The tyre for a small two-wheel-drive robot car, used on desks and smooth floors.

It goes on a plastic rim 37 mm across and 8 mm wide. At the rim's mid-width a rib runs round, 0.8 high and 2.6 wide. The rolling diameter must be 43 to 44 mm, because the car's ride height depends on it. Keep to the rim's width: the circuit board passes close inside the wheel.

When the car carries a full load, each tyre bears only 0.33 N, yet the pair must twist the car round against a sliding nose. That needs a friction of about 0.8. The tyre is fitted by hand, without glue, and must not creep round or off the rim. Quantity: 40,000 a year.

Grip at a very light load decides the material: natural rubber, pressed in a heated mould from a weighed charge.

The free bore is 36.2 mm, so the 37 mm rim stretches it by 2% and friction stops it creeping round. The stretch takes the outside from 43 to about 43.7 mm. A groove 2.6 wide and 0.8 deep takes the rim's rib and stops it walking off. The bore's edges have 0.6 mm chamfers to start it over the rim.

The tread is a herringbone of 30 pitches, with slanted grooves 0.7 wide that meet a zigzag groove round the tyre. They are 0.6 deep, shallow enough for the rubber to strip out of the mould, and leave 2.0 mm of rubber over the rib's groove. The mould parts along the zigzag's middle, 0.6 mm off centre. The shoulders are rounded at 1.2 mm.

The model, in FreeCAD:

```python
"""Tyre. Herringbone tread: the grooves of each half run from the shoulder to the corners of a zigzag groove that runs round."""

import math
import FreeCAD as App
import Part
from FreeCAD import Vector

WHEEL_D, TYRE_W = 43, 8
RIM_D = 37
RIM_RIB_H, RIM_RIB_W = 0.8, 2.6  # keeps the tyre on
RIM_MID = TYRE_W / 2
TREADS, GROOVE_W, GROOVE_DEPTH, GROOVE_ANGLE = 30, 0.7, 0.6, 28
ZIGZAG_AT, ZIGZAG_HALF = -0.6, 0.6  # the groove that runs round, from the tread's middle
TYRE_SHOULDER, TYRE_STRETCH = 1.2, 0.8
LEAD_IN = 0.6

ORIGIN, Z = Vector(0, 0, 0), Vector(0, 0, 1)

outer, inner = WHEEL_D / 2, (RIM_D - TYRE_STRETCH) / 2
seat = inner + RIM_RIB_H

# section, from the lower shoulder round the bore to the upper shoulder
flat = outer - TYRE_SHOULDER
bulge = flat + TYRE_SHOULDER * math.sqrt(0.5)
rise = TYRE_SHOULDER * (1 - math.sqrt(0.5))
points = [Vector(x, 0, z) for x, z in (
    (flat, 0),
    (inner + LEAD_IN, 0), (inner, LEAD_IN),  # lead-in
    (inner, RIM_MID - RIM_RIB_W / 2), (seat, RIM_MID - RIM_RIB_W / 2),
    (seat, RIM_MID + RIM_RIB_W / 2), (inner, RIM_MID + RIM_RIB_W / 2),
    (inner, TYRE_W - LEAD_IN), (inner + LEAD_IN, TYRE_W),  # lead-in
    (flat, TYRE_W),
)]
low, high = Vector(outer, 0, TYRE_SHOULDER), Vector(outer, 0, TYRE_W - TYRE_SHOULDER)
edges = [Part.LineSegment(a, b).toShape() for a, b in zip(points, points[1:])]
edges += [
    Part.Arc(points[-1], Vector(bulge, 0, TYRE_W - rise), high).toShape(),
    Part.LineSegment(high, low).toShape(),
    Part.Arc(low, Vector(bulge, 0, rise), points[0]).toShape(),
]
tyre = Part.Face(Part.Wire(edges)).revolve(ORIGIN, Z, 360)

# grooves are drawn flat, then stood up on the tread: x goes to +Z, y to -Y, z to +X
root = App.Placement(Vector(outer - GROOVE_DEPTH, 0, RIM_MID + ZIGZAG_AT), App.Rotation(Vector(1, 0, 1), 180))
step, reach = math.pi * WHEEL_D / TREADS / 2, RIM_MID + 1
half, r = math.hypot(step, 2 * ZIGZAG_HALF) / 2, (GROOVE_W + 0.1) / 2


def make_grooves(side):
    """Slant and link of one half of the tread: side is 1 for the upper half, -1 for the lower."""
    start = side * (reach / 2 + ZIGZAG_HALF) - reach / 2
    slant = Part.makeBox(reach, GROOVE_W, 2 * GROOVE_DEPTH, Vector(start, -0.3 - GROOVE_W / 2, 0))
    slant = slant.rotated(ORIGIN, Z, side * GROOVE_ANGLE).transformed(root.toMatrix())

    slot = Part.Wire([
        Part.LineSegment(Vector(-half, -r, 0), Vector(half, -r, 0)).toShape(),
        Part.Arc(Vector(half, -r, 0), Vector(half + r, 0, 0), Vector(half, r, 0)).toShape(),
        Part.LineSegment(Vector(half, r, 0), Vector(-half, r, 0)).toShape(),
        Part.Arc(Vector(-half, r, 0), Vector(-half - r, 0, 0), Vector(-half, -r, 0)).toShape(),
    ])
    link = Part.Face(slot).extrude(Vector(0, 0, 2 * GROOVE_DEPTH))
    link = link.rotated(ORIGIN, Z, side * math.degrees(math.atan2(step, 2 * ZIGZAG_HALF))).transformed(root.toMatrix())
    return [slant, link.rotated(ORIGIN, Z, 90 / TREADS).translated(Vector(-0.05, 0, 0))]


grooves = make_grooves(1)
mirrored = [groove.rotated(ORIGIN, Z, 180 / TREADS) for groove in make_grooves(-1)]
for groove in grooves + mirrored:
    tyre = tyre.cut([groove.rotated(ORIGIN, Z, i * 360 / TREADS) for i in range(TREADS)])

result = tyre.removeSplitter()
Part.show(result)
```
